Behind a robot's bumper sit infrared sensors that look for its dock, for obstacles and for steps. They need a window that looks dark from outside.

Datum: robot's centre, on the floor. The bumper's wall is 3.5 mm thick. Its outer radius is 174.7 mm at z 40 and 174.5 mm at z 58. The opening is cut straight from front to back: x ±130, z 40 to 58, corners 3 mm. Below it the dock's two water nozzles, under 8 mm thick, pass through round holes of 15 mm at x ±28, z 31; these leave 1.5 mm of wall under the opening. The window goes in from behind and must not come out forward. Nothing of it may lie deeper than 8 mm behind the bumper's face, because the bumper moves toward the sensors.

The robot, about 4 kg, runs into furniture at 0.3 m/s many times a day, 0.18 J each time. The window should not take these knocks itself, nor be scratched by them. Dust and splashes must stay out. 30,000 a year.

The window must pass infrared, look dark and survive knocks. Polycarbonate with an infrared-clear dye does all three, and moulding gives the curved shape directly.

The pane follows the bumper's curve but sits 0.5 mm behind its face, so a flat obstacle touches the bumper and not the window. It is about 3.1 mm thick and fills the rest of the wall's depth. Its sides run from front to back like the opening's, but with a slight draft, and it slides in from behind. On a length of 260 mm, pane and opening can each be 0.3 mm out, 0.6 mm together; with a close fit of 0.17 mm in all, the pane could jam. So the play at each end is about 0.44 mm at the back and 0.49 mm at the front, almost 0.9 mm in all. Above and below, on a height of only 18 mm, it is about 0.17 mm at the back and 0.27 mm at the front. The flange covers it.

Round its back runs a flange 1.4 mm thick. It reaches 2 mm beyond the opening all round, which keeps the pane from coming out forward. Over the two water holes only 1.5 mm of that lies on the wall; the other 0.5 mm shows in the hole, 3 mm clear of the nozzle. It lies less than 0.1 mm off the wall, room for a film of glue that also keeps dust and water out. In the middle the flange is left open, so the sensors look through the pane alone. The whole window ends 5 mm behind the bumper's face.

The model, in build123d:

```python
"""Front window."""

import math
from build123d import *

DRAFT = 0.6
BODY_R = 175
BELLY_Z = 12
BUMPER_WALL = 3.5
FRONT_WINDOW = 130
WINDOW_Z = (40, 58)
END_PLAY, EDGE_PLAY = 0.4, 0.15  # the pane's least play at each end, where the long mouldings vary most, and above and below


def tan(angle):
    return math.tan(math.radians(angle))


def sketch(edges):
    face = Face(Wire(edges))
    return face if face.normal_at().Z > 0 else -face


def poly(*corners):
    """An outline through (u, v) or (u, v, corner radius); ("arc", u, v) is a point on an arc between its neighbours."""
    ends, edges, first = [], [], int(corners[0][0] == "arc")
    corners = corners[first:] + corners[:first]
    for before, here, after in zip(corners[-1:] + corners, corners, corners[1:] + corners[:1]):
        if here[0] == "arc":
            ends[-1] += [Vector(here[1:])]
            continue
        at = Vector(here[:2])
        ends.append([at, at])
        if len(here) > 2 and here[2]:
            a, b = (Vector(before[:2]) - at).normalized(), (Vector(after[:2]) - at).normalized()
            half = math.acos(a.dot(b)) / 2
            ends[-1] = [at + a * (here[2] / math.tan(half)), at + b * (here[2] / math.tan(half))]
            edges.append(Edge.make_three_point_arc(ends[-1][0], at + (a + b).normalized() * (here[2] / math.sin(half) - here[2]), ends[-1][1]))
    for here, after in zip(ends, ends[1:] + ends[:1]):
        edges.append(Edge.make_three_point_arc(*here[1:], after[0]) if len(here) > 2 else Edge.make_line(here[1], after[0]))
    return sketch(edges)


def rect(u0, u1, v0, v1, r=0, inset=0):
    (u0, u1), (v0, v1) = sorted((u0, u1)), sorted((v0, v1))
    return poly((u0 + inset, v0 + inset, r), (u1 - inset, v0 + inset, r), (u1 - inset, v1 - inset, r), (u0 + inset, v1 - inset, r))


def prism(face, start, end, draft=DRAFT, along="Z"):
    """A sketch extruded from one level to another, shrinking by the draft. Its u, v are x, y along Z; y, z along X; x, z along Y."""
    plane, way = {"Z": (Plane.XY, 1), "X": (Plane.YZ, 1), "Y": (Plane.XZ, -1)}[along]
    reach = (end - start) * way
    solid = Solid.extrude_taper(face, (0, 0, abs(reach)), draft) if draft else Solid.extrude(face, (0, 0, reach))
    if solid.center().Z * reach < 0:
        solid = solid.mirror(Plane.XY)
    return solid.moved(plane.offset(start * way).location)


def pad(faces, start, end, draft=DRAFT, along="Z", mode=Mode.ADD):
    add([prism(face, start, end, draft, along) for face in (faces if isinstance(faces, list) else [faces])], mode=mode)


def turned(*profile):
    """A profile of (radius, z) revolved about the z axis."""
    return Solid.revolve(poly(*profile).moved(Rot(90, 0, 0)), 360, Axis.Z)


def spin(*profile, at=((0, 0),), mode=Mode.ADD):
    add([turned(*profile).moved(Pos(*place)) for place in at], mode=mode)


BUMPER_Z = BELLY_Z - 0.2


def bumper_shell(outside, inside):
    """A layer of the bumper's leaning wall, between two depths under its face."""
    lean = 60 * tan(DRAFT)
    return turned((BODY_R - inside, BUMPER_Z), (BODY_R - outside, BUMPER_Z), (BODY_R - outside - lean, BUMPER_Z + 60), (BODY_R - inside - lean, BUMPER_Z + 60))


def sight(half, inset=0):
    return prism(rect(-half, half, *WINDOW_Z, 3 - inset, inset), 108, 200, 0, "Y")


half = FRONT_WINDOW

back, (low, high) = BUMPER_WALL + 0.08, WINDOW_Z
with BuildPart() as p:
    add(bumper_shell(0.5, back) & sight(half - END_PLAY + EDGE_PLAY, EDGE_PLAY))
    spin((BODY_R - back - 1, low + EDGE_PLAY), (BODY_R, low + EDGE_PLAY + 0.15), (BODY_R, high - EDGE_PLAY - 0.15), (BODY_R - back - 1, high - EDGE_PLAY), mode=Mode.INTERSECT)  # draft on the pane's edges
    pad(rect(-half, half, low - 5, high + 5, 0, END_PLAY), 108, 200, along="Y", mode=Mode.INTERSECT)
    add((bumper_shell(back, back + 1.4) & sight(half, -2)) - sight(half, 1.6))

result = p.part
```
